- Top of a laptop cooling pad, carrying 100 N. It leads air from a fan up to an area of at least 290 × 200 mm.
- Datum: pad centre; heights from the pad's underside. Pad plan 444 mm wide at the waist, 354.5 deep.
- Fan: ∅184, top at 22.5. The base's floor is at 2.5; air must not leak back inside the case.
- Deck sheet: 0.6 mm steel, underside at 26.5, turned down at front and rear. Its 10 mm tabs are at x ±60, ±178 (front) and ±122, ±178 (rear).
- Two rubber rests at (±152, −143.5), each with three ∅4 stems at 28 mm pitch.
- Base: ten towers end at 15, for 2.9 mm screws at (±70, ±152), (±197, ±142), (±197, 0).
- Light guide: top at 22, reaching 4.4 mm in from the edge. Along each side eleven teeth, at 12 mm pitch about y 0, rise to 24 and need notches in the rim; they lie 2 to 3.85 mm in from the edge and are 7.3 mm wide at the outside.
- Four legs: ∅6 pins at y 124, height 6, x ±148, ±184, in seats open upward. A nose on each hub, 5.3 mm from the axis, passes the rear as the leg opens; it must then resist folding.
- 60,000 a year.

One ABS moulding does all of this with a straight pull, at a nominal 2.5 mm wall and 1° draft.

- **Air path:** a duct of 190 mm bore runs down to the base's floor, which closes the way back except at a small notch for the fan's lead. Above it a faceted well of about 324 × 230 mm spreads the air. Six ∅7 posts, cored to 1.5 mm walls, support the sheet across it.
- **Deck:** the sheet lies in a recess. A 1.6 mm groove takes its turned-down edges, and eight 11 mm slots let the tabs through to be folded under.
- **Rests:** low kerbs hold them sideways, and their stems pass through ∅4 holes.
- **Legs:** ribs end 0.15 mm above the pins and close their seats. Behind each hub hangs a leaf 20 mm wide and 1.5 mm thick at its end, 4.25 mm from the pin's axis. The 5.3 mm nose must bend it by about 1 mm to pass, which strains its root by about 0.9%.
- **Joint:** ten bosses meet the towers at 15 mm.

The part in build123d (millimetres):

```python
"""Upper shell."""

import math
from functools import cache
from build123d import *

WALL, DRAFT, PLAY = 2.5, 1, 0.15
DEPTH, WAIST, SIDE_R, CORNER_R = 354.5, 444, 600, 20
CORNER = (197, 136)
CASE = (WAIST, SIDE_R, DEPTH, *CORNER, *CORNER)
RIM_Z = 22
DECK_Z = 26.5
TOP_Z = 27.5
EDGE, BEVEL, RIM = 2, 11, 12.5
GUIDE_W = 4.4
LIP = 1.2
PANEL_W, PANEL_D = 220, 22
NOTCHES, NOTCH_PITCH, NOTCH_W, NOTCH_D = 11, 12, 5.5, 2
CASE_SCREWS = [(s * x, y) for s in (-1, 1) for x, y in ((70, -152), (197, -142), (197, 0), (197, 142), (70, 152))]
BOSS_Z = 15
BOSS_D = 6
PILOT = 2.3
GROOVE_W, GROOVE_Z, FOLD_Z = 1.6, 24.6, 22.5
TAB_W = 10
TABS = {-1: (-178, -60, 60, 178), 1: (-178, -122, 122, 178)}  # front and rear
REST_L = 77
REST_W = 11
KERB = 1
RESTS = [(-152, -143.5), (152, -143.5)]
STEM_D, STEM_PITCH = 4, 28
WELL = (324, 1200, 230, 126, 69, 133, 77)  # waist, side radius, depth, front corner, rear corner
BASIN = (313, 1200, 229, 105, 63, 105, 63)
WELL_R, WELL_DEPTH, WELL_FLOOR, BASIN_Y, BASIN_TILT = 8, 13, 0.55, 45, 2
DUCT_R, COLLAR_Z = 95, 21
POST_D, POSTS = 7, [(s * x, y) for s in (-1, 1) for x, y in ((68.5, -98), (116, 0), (68.5, 91))]
SPOKE_W = 5
LEAD_ANGLE = 45
LEG_W, LEG_T, PIN_D = 24, 8, 6
HINGE_Y = 124
HINGE_Z = 6
LEAF_W, LEAF_T, LEAF_Z, LEAF_Y = 20, 1.5, 4, HINGE_Y + LEG_T / 2 + 0.25
SHORT_LEG, LONG_LEG = 50.5, 72.5  # pin to tip centre, for tilts of 9 and 13 degrees
LEGS = [(s * x, length) for x, length in ((148, SHORT_LEG), (184, LONG_LEG)) for s in (-1, 1)]
POCKET_W = LEG_W + 4 * PLAY
UP = (Align.CENTER, Align.CENTER, Align.MIN)
DOWN = (Align.CENTER, Align.CENTER, Align.MAX)


def waisted(waist, radius, depth, front_x, front_y, rear_x, rear_y, inset=0):
    """A plan with hollow sides and four cut corners, each from an x on the straight edge to a y on the side."""
    front, rear = ((waist / 2 + radius - math.sqrt(radius**2 - y**2), y) for y in (-front_y, rear_y))
    with BuildSketch() as plan:
        with BuildLine():
            Polyline((0, -depth / 2), (front_x, -depth / 2), front)
            RadiusArc(front, rear, radius)
            Polyline(rear, (rear_x, depth / 2), (0, depth / 2))
            mirror(about=Plane.YZ)
        make_face()
        if inset:
            offset(amount=-inset, kind=Kind.INTERSECTION)
    return plan.face()


@cache
def outline(inset):
    """The case's plan."""
    with BuildSketch() as plan:
        add(waisted(*CASE, inset))
        fillet(plan.vertices(), CORNER_R - inset)
    return plan.face()


@cache
def deck_plan(inset):
    """The recess for the mesh, inside the rim and the rear panel."""
    with BuildSketch() as plan:
        add(waisted(*CASE, RIM))
        with Locations((0, DEPTH / 2 - RIM - PANEL_D / 2)):
            Trapezoid(PANEL_W, PANEL_D, 45, rotation=180, mode=Mode.SUBTRACT)
        fillet(plan.vertices(), 4)
        if inset:
            offset(amount=-inset)
    return plan.face()


def edging(*profile):
    """A profile of (inset, height) or (inset, height, radius) corners, swept round the case."""
    with BuildPart() as ring:
        with BuildSketch(Plane((0, DEPTH / 2, 0), (0, -1, 0), (-1, 0, 0))) as section:
            Polygon(*(corner[:2] for corner in profile), align=None)
            for inset, z, radius in (corner for corner in profile if len(corner) == 3):
                fillet(section.vertices().sort_by_distance((inset, z))[0], radius)
        sweep(path=outline(0).outer_wire())
    return ring.part


def notch_places():
    """The middle of each side notch on the rim's edge, with y pointing inward."""
    step = math.degrees(NOTCH_PITCH / SIDE_R)
    return [Rot(0, 0, side) * Pos(WAIST / 2 + SIDE_R, 0) * Rot(0, 0, 90 + (k - NOTCHES // 2) * step) * Pos(0, SIDE_R + EDGE)
            for side in (0, 180) for k in range(NOTCHES)]


def well(skin):
    """The faceted hollow round the fan's collar, with a step that deepens to the front; skin grows it by a wall."""
    edge_z = DECK_Z - WALL - skin
    with BuildPart() as dish:
        for z, size, grown in ((DECK_Z + 6, 1, skin + 0.3), (edge_z, 1, skin), (DECK_Z - WELL_DEPTH - skin, WELL_FLOOR, skin)):
            with BuildSketch(Plane.XY.offset(z)) as level:
                add(waisted(*(size * v for v in WELL), -size * grown))
                fillet(level.vertices(), size * (WELL_R + grown))
        loft(ruled=True)
    with BuildPart() as hollow:
        extrude(Pos(0, 0, DECK_Z) * waisted(*BASIN, -1.4 * skin), -20, taper=45)
        add(dish.part.rotate(Axis((0, BASIN_Y, edge_z), (1, 0, 0)), BASIN_TILT), mode=Mode.INTERSECT)
        add(dish.part)
        split(bisect_by=Plane.XY.offset(DECK_Z), keep=Keep.BOTTOM)
        with Locations((0, 0, COLLAR_Z - 1.2 * skin)):
            Cone(DUCT_R + 22, DUCT_R + 2, 15, align=DOWN, mode=Mode.SUBTRACT)
    return hollow.part


def duct_bore():
    return Solid.make_cone(DUCT_R, DUCT_R + 0.4, RIM_Z - WALL, Plane.XY.offset(WALL))


with BuildPart() as air:
    add(well(0))
    with BuildSketch(Plane.XY.offset(DECK_Z)), Locations(POSTS):
        Circle(POST_D / 2)
    extrude(amount=-20, taper=-DRAFT, mode=Mode.SUBTRACT)
with BuildPart() as shell:
    # bevelled rim and rear panel
    lip, under = GUIDE_W + PLAY, TOP_Z - WALL
    add(edging((EDGE, RIM_Z), (lip, RIM_Z), (lip, RIM_Z - LIP), (lip + LIP, RIM_Z - LIP), (lip + LIP + 0.1, RIM_Z + 1.2),
               (BEVEL, under), (BEVEL, TOP_Z), (EDGE + 0.1, RIM_Z + WALL, 0.8)))
    extrude(Pos(0, 0, under) * outline(BEVEL), WALL)
    with BuildSketch(Plane.XY.offset(TOP_Z)), Locations(notch_places()), Locations((0, NOTCH_D + 0.1)):
        Trapezoid(NOTCH_W + 3.7, NOTCH_D + 1, 60, align=(Align.CENTER, Align.MAX))
    extrude(amount=RIM_Z - TOP_Z, taper=DRAFT, mode=Mode.SUBTRACT)
    # sunk deck, with a groove and slots for the mesh's flanges and tabs
    for outer, inner, z, mode in ((-2, GROOVE_W + 2, FOLD_Z, Mode.ADD), (0, GROOVE_W, GROOVE_Z, Mode.SUBTRACT)):
        with BuildSketch(Plane.XY.offset(z)):
            add(deck_plan(outer))
            add(deck_plan(inner), mode=Mode.SUBTRACT)
        extrude(amount=DECK_Z - z, mode=mode)
    extrude(Pos(0, 0, DECK_Z) * deck_plan(GROOVE_W + 1), -WALL)
    extrude(Pos(0, 0, DECK_Z) * deck_plan(0), WALL, mode=Mode.SUBTRACT)
    with Locations([(x, side * (DEPTH / 2 - RIM - GROOVE_W / 2), FOLD_Z) for side in TABS for x in TABS[side]]):
        Box(TAB_W + 1, GROOVE_W, WALL, align=UP, mode=Mode.SUBTRACT)
    # kerbs and stem holes for the rests
    with BuildSketch(Plane.XY.offset(DECK_Z)), Locations(RESTS):
        SlotOverall(REST_L + 2 * (KERB + PLAY), REST_W + 2 * (KERB + PLAY))
        SlotOverall(REST_L + 2 * PLAY, REST_W + 2 * PLAY, mode=Mode.SUBTRACT)
    extrude(amount=TOP_Z - DECK_Z)
    with Locations([(x, y, DECK_Z) for x, y in RESTS]), GridLocations(STEM_PITCH, 0, 3, 1):
        Hole(STEM_D / 2, WALL)
    # well, cored posts and duct
    add(well(WALL))
    with Locations((0, 0, WALL)):
        Cone(DUCT_R + 2.1, DUCT_R + WALL, COLLAR_Z - WALL - 1, align=UP)
    add(air.part, mode=Mode.SUBTRACT)
    add(duct_bore(), mode=Mode.SUBTRACT)
    with BuildSketch(Plane.XY.offset(DECK_Z - 2)), Locations(POSTS):
        Circle(POST_D / 2 - 1.5)
    extrude(amount=-20, taper=-DRAFT, mode=Mode.SUBTRACT)
    with Locations(Rot(0, 0, LEAD_ANGLE) * Pos(DUCT_R, 0, WALL)):
        Box(8, SPOKE_W, 4, mode=Mode.SUBTRACT)  # passage for the fan lead
    # screw bosses, keepers that close the seats of the legs' pins, and leaves behind the legs' cams
    with Locations([(x, y, BOSS_Z) for x, y in CASE_SCREWS]):
        Cone(BOSS_D / 2, BOSS_D / 2 + 0.1, TOP_Z - WALL - BOSS_Z, align=UP)
        Cone(PILOT / 2, PILOT / 2 - 0.1, DECK_Z - 2 - BOSS_Z, align=UP, mode=Mode.SUBTRACT)
    hinges, toe_z, web_z = [(x, HINGE_Y) for x, _ in LEGS], HINGE_Z + PIN_D / 2 + PLAY, HINGE_Z + LEG_T
    with BuildSketch(Plane.XY.offset(toe_z)), Locations(hinges), GridLocations(POCKET_W + WALL, 0, 2, 1):
        Rectangle(1.5, PIN_D - 0.4)
    extrude(amount=DECK_Z - 2 - toe_z, taper=-0.6)
    with BuildSketch(Plane.XY.offset(web_z)), Locations(hinges):
        Rectangle(POCKET_W + WALL, 1.3)
    extrude(amount=DECK_Z - 2 - web_z, taper=-0.6)
    with BuildSketch(Plane.XY.offset(LEAF_Z)), Locations([(x, LEAF_Y) for x, _ in LEGS]):
        Rectangle(LEAF_W, LEAF_T, align=(Align.CENTER, Align.MIN))
    extrude(amount=DECK_Z - 2 - LEAF_Z, taper=-0.6)

result = shell.part
```
